A tilting welding table must be shifted by a millimetre or two after its floor anchors are set, then locked. It stands on four identical floor pieces, 240 a year. Design that piece.

Zero is the piece's middle; +y points away from the table.
- The table's sole, 30 mm thick, rests on it from the inner side and ends at y = −15. Two M16 × 50 bolts with 3 mm washers clamp it at x ±75, y = −60.
- A block for a pushing screw, 200 × 70 × 25 mm, sits at y 0 to 70. Two M16 × 45 bolts with 3 mm washers hold it at x ±45, y = 35.
- Two M16 floor anchors at x ±130, y = 100, with 30 mm washers.

In an emergency stop the sole presses down with 17 kN or lifts with 8 kN. The concrete floor is flat, with no recess under the piece for nuts.

Nuts can't go underneath, so the piece itself carries the threads. That asks for a plate thick enough for M16: 20 mm of S235, laser-cut and then drilled and tapped in a jig. Both bolt lengths reach 17 mm into it and stop 3 mm above the floor.

The outline is 330 × 270 mm. It gives the sole 120 mm to rest on, and puts each anchor's centre 35 mm in from the side and the outer edge. The anchor holes are 18 mm. The anchors' washers clear the pushing block by more than 25 mm, so a socket fits.

Lifting bends the plate between sole bolts and anchors: 8,000 N × 160 mm = 1.28 million N mm. Across the anchor holes the section has (330 − 36) × 20² / 6 = 19,600 mm³, so it sees 65 MPa, well under the steel's 225 at this thickness. The corners have a 25 mm radius.

The model, in FreeCAD:

```python
"""Shoe."""

import FreeCAD as App
import Part
from FreeCAD import Vector

FLOOR_T = 20
SHOE = (330, 270)
SHOE_BOLTS = [(-75, -60), (75, -60)]
SHOE_ANCHORS = [(-130, 100), (130, 100)]
CHOCK_HOLES = [(-45, 35), (45, 35)]


def hole(d, a, b, spots):
    return [Part.makeCylinder(d / 2, b - a, Vector(x, y, a)) for x, y in spots]


w, d = SHOE
shoe = Part.makeBox(w, d, FLOOR_T, Vector(-w / 2, -d / 2, 0))
shoe = shoe.makeFillet(25, [e for e in shoe.Edges if e.BoundBox.ZLength > FLOOR_T / 2])
shoe = shoe.cut(hole(18, 0, FLOOR_T, SHOE_ANCHORS) + hole(16, 0, FLOOR_T, SHOE_BOLTS + CHOCK_HOLES))

result = shoe
Part.show(result)
```
